Ten infrared sensors look out through the skirt of a restaurant robot, and each needs a window that also holds it. We build 200 robots, so 2,000 windows a year, some dark and some pale.

The skirt is R247 inside and 3 mm thick. Its holes are slots with round ends, 49.2 mm wide and 24.6 high. Take the inner face at the middle of the hole as datum. The sensor has a mounting plate with two holes for 2.2 mm tapping screws, 58 mm apart in width. In front of that plate its body is 30 x 14 mm and 11.5 mm deep, with sender and receiver side by side. In nine of the ten, a foam baffle 4 mm thick goes between body and window to part the two, and has to be squeezed by 0.5 mm.

It works at 940 nm. Chair legs and shoes will knock the window, and it gets wiped with wet cloths.

Window and holder in one piece, 2,000 times a year, is a case for a small mould. Polycarbonate stands the knocks. Both colours are tinted with dyes that pass 940 nm; pigment would block it.

The shape is a cup that passes through the slot and stands 3 mm proud where no shim sets it back, with a 68 x 32 mm flange bonded to the skirt from inside. Front and flange follow the skirt's curve. The cup is 48 x 24 mm with 1° of draft, and front and flange are 2 mm thick, so they cool evenly.

Two bosses carry the sensor, 58 mm apart, with Ø1.9 holes in which the tapping screws cut their own thread. Their ends lie 11 mm behind the datum, which puts the sensor's face 0.5 mm in front of it. The inside of the window lies at 3 + 3 - 2 = 4 mm. That leaves 3.5 mm for the 4 mm foam, the squeeze asked for. The bosses taper too, to come off the tool.

The model, in build123d:

```python
"""Sensor window."""

from functools import cache
from build123d import *

BODY_R = 250
SKIN = 3                    # ABS sheet, bent hot over a form
SKIN_IN = BODY_R - SKIN
WINDOW_W = 48
WINDOW_H = 24
WINDOW_PROUD = 3
WINDOW_WALL, WINDOW_FLANGE = 2, (68, 32)
RANGER_HOLES, RANGER_SEAT = 58, 11          # screw spacing; depth of the bosses behind the drum
LOW = (Align.CENTER, Align.CENTER, Align.MIN)


def round_the_drum(depth):
    """All that lies more than `depth` inside the drum's inner face, in a window's coordinates."""
    return Pos(0, 0, -SKIN_IN) * Rot(90, 0, 0) * Pos(0, 0, -50) * Solid.make_cylinder(SKIN_IN - depth, 100)


@cache
def make_sensor_window():
    """Looks along z; the origin lies on the drum's inner face. Dark and pale alike are tinted with dyes that pass 940 nm, without pigment."""
    reach = SKIN + WINDOW_PROUD
    with BuildPart() as cup:
        with BuildSketch(Plane.XY.offset(-3)):
            SlotOverall(WINDOW_W + 0.1, WINDOW_H + 0.1)
        extrude(amount=reach + 4, taper=1)
        add(round_the_drum(-reach), mode=Mode.INTERSECT)
        fillet(cup.faces().sort_by(Axis.Z)[-1].edges(), 1)
    with BuildPart() as room:
        with BuildSketch(Plane.XY.offset(-6)):
            SlotOverall(WINDOW_W - 2 * WINDOW_WALL + 0.2, WINDOW_H - 2 * WINDOW_WALL + 0.2)
        extrude(amount=reach + 6, taper=1)
        add(round_the_drum(WINDOW_WALL - reach), mode=Mode.INTERSECT)
        fillet(room.faces().sort_by(Axis.Z)[-1].edges(), 0.6)
    with BuildPart() as window:
        with BuildSketch():
            RectangleRounded(*WINDOW_FLANGE, 5)
        extrude(amount=-6)
        add(round_the_drum(0), mode=Mode.INTERSECT)
        add(cup.part)
        add(round_the_drum(WINDOW_WALL), mode=Mode.SUBTRACT)
        with Locations([(x, 0, -RANGER_SEAT) for x in (RANGER_HOLES / 2, -RANGER_HOLES / 2)]):
            Cone(2.3, 2.45, RANGER_SEAT - 3, align=LOW)
            Cylinder(0.95, RANGER_SEAT - 3.5, align=LOW, mode=Mode.SUBTRACT)
        add(room.part, mode=Mode.SUBTRACT)
    return window.part


result = make_sensor_window()
```
